The block guides the spool of a 3/2 air valve at up to 10 bar; 3,000 a year. Datum: centre of the piston cover joint, y along the spool, z up.

- Spool: y=-4 to 33 at rest, moves 5 mm to the spring cover's joint at y=38. Diameter 12.9 mm up to y=3, then 11.9. Seals rest at y=-0.5, 14.75, 18.25 and 31.1. The second blocks the inlet; the third lies open. Both are 12.3 mm across.
- Piston cover: 20.8 mm centring bore, 1 mm cord seal; M4 screws 5.6 deep at (x,z)=(7,12) and (-7,-12); 4 mm pin, 4.5 deep, at (-7,12); takes inlet air at (8.5,-10.5).
- Spring cover: M4 screws 7 deep at (-7.5,13.5) and (7.5,-13.5).
- Bracket: M4 bolts along x at (y,z)=(9.5,12) and (19,-12).
- Three G1/8 ports, each passing air like a 4 mm bore.

The seal positions and the 5 mm stroke fix the galleries at y = 10.5, 19 and 27.5, so that each switching seal stands in the middle of a land at one end of the stroke. They are 8.5 mm apart, less than a G1/8 thread, so the outlet goes on top and the other two ports underneath.

I saw the body from 24 x 38 mm aluminium extrusion and anodise it. The 20.7 mm neck, the 13 and 12 mm bores and the galleries are turned in one chucking, so they share an axis. Ramps of 15 degrees lead the seals over the gallery edges.

Two 3 mm throats per port give 14.1 mm², like a 4.2 mm bore. A single drill that size would be wider than the 3.4 mm gallery and could damage the ramps.

Two 1.85 mm drillings lead inlet air to the piston cover; the one from the side needs a plug. The piston cover's upper screw hole, 8.2 mm deep, breaks into the mounting hole, so that screw needs thread locker.

The part in OpenSCAD (millimetres):

```openscad
// Valve body.

$fn = 96;

BODY_W = 24;
BODY_H = 38;
BODY_L = 38;
BODY_R = 2;
BORE = 12;
HEAD_BORE = 13;  // on this step the supply helps the return spring, with 2 N a bar
LEAD_IN = 1.5;
LEAD_RISE = 0.4;  // a ramp of 15 degrees at each edge that a seal crosses
GALLERY_D = 14.8;
GALLERY_W = 3.4;
THROAT = 3;
THROAT_X = 2;  // two throats side by side stay clear of the ramps
PORT_D = 9.73;
PORT_CORE = 8.8;
PORT_THREAD = 9.4;
PORT_DEPTH = 10.8;
NECK_D = 20.7;
NECK_L = 4;
NECK_GROOVE = [19.2, 1.3];  // centres the piston cover and carries its seal
PORT_STEP = 8.5;  // inlet and exhaust lie underneath
OUTLET_Y = BODY_L / 2;
INLET_Y = OUTLET_Y - PORT_STEP;
EXHAUST_Y = OUTLET_Y + PORT_STEP;
PORTS = [[INLET_Y, -1], [OUTLET_Y, 1], [EXHAUST_Y, -1]];  // y, and top or bottom
LANDS = [  // diameter, start and end
    [HEAD_BORE, -NECK_L, INLET_Y - GALLERY_W / 2],
    [BORE, INLET_Y + GALLERY_W / 2, OUTLET_Y - GALLERY_W / 2],
    [BORE, OUTLET_Y + GALLERY_W / 2, EXHAUST_Y - GALLERY_W / 2],
    [BORE, EXHAUST_Y + GALLERY_W / 2, BODY_L + LEAD_IN]
];
MOUNT_D = 4.3;
MOUNTS = [[BODY_L / 4, 12], [OUTLET_Y, -12]];  // y, z; for M4 bolts
M4 = 4;
M4_CORE = 3.3;
RUN_OUT = 1.2;
FRONT_SCREWS = [[7, 12], [-7, -12]];
FRONT_TAP = 7;
REAR_SCREWS = [[-7.5, 13.5], [7.5, -13.5]];
REAR_TAP = 8.2;
KEY_ROOM = 5;
BODY_KEY = [-7, 12];
BODY_KEY_HOLE = 4.1;
PASSAGE = 1.85;
OVERRUN = 1.5;
FEED_X = 8.5;
FEED_Z = -10.5;
CORD = 1.5;
BREAK = 0.3;
X = [1, 0, 0];
Y = [0, 1, 0];
Z = [0, 0, 1];
EPS = 0.01;

// A stepped hole that starts at a face; each step is [diameter, depth].
module hole(at, along, steps) {
    translate(at)
        rotate([0, acos(along.z), atan2(along.y, along.x)])
            for (step = steps)
                translate([0, 0, -EPS])
                    cylinder(d = step[0], h = step[1] + EPS);
}

// The steps of a blind M4 hole.
function tapped(depth) = [[M4, depth], [M4_CORE, depth + RUN_OUT]];

module neck() {
    rotate([90, 0, 0])
        rotate_extrude()
            polygon([
                [0, -EPS],
                [NECK_D / 2, -EPS],
                [NECK_D / 2, NECK_L - BREAK],
                [NECK_D / 2 - BREAK, NECK_L],
                [0, NECK_L]
            ]);
}

module blank() {
    rotate([-90, 0, 0])
        linear_extrude(BODY_L)
            offset(r = BODY_R)
                square([BODY_W - 2 * BODY_R, BODY_H - 2 * BODY_R], center = true);
    neck();
}

module land(d, y0, y1) {
    rotate([-90, 0, 0])
        rotate_extrude()
            polygon([
                [0, y0 - EPS],
                [d / 2 + LEAD_RISE, y0 - EPS],
                [d / 2 + LEAD_RISE, y0],
                [d / 2, y0 + LEAD_IN],
                [d / 2, y1 - LEAD_IN],
                [d / 2 + LEAD_RISE, y1],
                [d / 2 + LEAD_RISE, y1 + EPS],
                [0, y1 + EPS]
            ]);
}

module neck_groove() {
    translate([0, -NECK_L / 2, 0])
        rotate([90, 0, 0])
            linear_extrude(NECK_GROOVE[1], center = true)
                difference() {
                    circle(d = NECK_GROOVE[0] + 2 * CORD);
                    circle(d = NECK_GROOVE[0]);
                }
}

difference() {
    blank();

    // four lands with their ramps, and a gallery at each port
    for (l = LANDS)
        land(l[0], l[1], l[2]);
    for (port = PORTS)
        translate([0, port[0], 0])
            rotate([90, 0, 0])
                cylinder(d = GALLERY_D, h = GALLERY_W, center = true);
    neck_groove();

    for (port = PORTS) {
        y = port[0];
        side = port[1];
        hole([0, y, side * BODY_H / 2], Z * -side, [[PORT_D, PORT_THREAD], [PORT_CORE, PORT_DEPTH]]);
        for (x = [-THROAT_X, THROAT_X])
            hole([x, y, side * BODY_H / 2], Z * -side, [[THROAT, BODY_H / 2]]);
    }
    for (m = MOUNTS)
        hole([BODY_W / 2, m[0], m[1]], -X, [[MOUNT_D, BODY_W + EPS]]);
    for (s = FRONT_SCREWS)  // the upper one runs out into a mounting hole, and thread locker seals it
        hole([s[0], 0, s[1]], Y, tapped(FRONT_TAP));
    hole([BODY_KEY[0], 0, BODY_KEY[1]], Y, [[BODY_KEY_HOLE, KEY_ROOM]]);
    for (s = REAR_SCREWS)
        hole([s[0], BODY_L, s[1]], -Y, tapped(REAR_TAP));
    hole([BODY_W / 2, INLET_Y, FEED_Z], -X, [[PASSAGE, BODY_W / 2]]);  // pilot air leaves the inlet
    hole([FEED_X, 0, FEED_Z], Y, [[PASSAGE, INLET_Y + OVERRUN]]);
}
```
